An idler pulley turns on two ball bearings on a fixed pin. Something must keep the inner rings apart, so that both bearings share a drifting belt's side push.

- The pin is 10 mm in diameter.
- The bearings are 10 x 22 x 6 mm. Their inner rings are 13.8 mm in outside diameter.
- The pulley is 20 mm wide, and each bearing lies flush with one end.
- The pulley's bore between the bearings is 20 mm, and it turns.
- Side push is up to about 50 N; nothing clamps the rings together.
- It is slipped on by hand together with the pulley, in a machine hall with oil mist.
- Thirty are needed a year.

Two 6 mm bearings in a 20 mm pulley leave 8 mm, so the sleeve is 8 mm long. This is the one size that matters, and both ends are faced to it, square to the bore.

The bore is 10.2 mm, an easy slip fit on the 10 mm pin; the bearings do the centring. The outside is 13 mm. It stays inside the 13.8 mm inner ring, so the sleeve cannot rub on a bearing's seal or outer ring, and it is 3.5 mm clear of the turning pulley.

The end face is π/4 x (13² - 10.2²) = 51 mm², so 50 N gives about 1 MPa. Strength leaves the material open. I choose free-cutting stainless bar, turned, drilled and parted off. It needs no plating, which would alter the faced length.

The part in CadQuery (millimetres):

```python
"""Bearing spacer."""

import cadquery as cq

PULLEY_W = 20
BEARING_BORE = 10
BEARING_W = 6
PIN_SHOULDER = 13


def make_washer(hole, d, thickness):
    return cq.Workplane("XY").circle(d / 2).circle(hole / 2).extrude(thickness)


def make_bearing_spacer():
    return make_washer(BEARING_BORE + 0.2, PIN_SHOULDER, PULLEY_W - 2 * BEARING_W)


result = make_bearing_spacer()
```
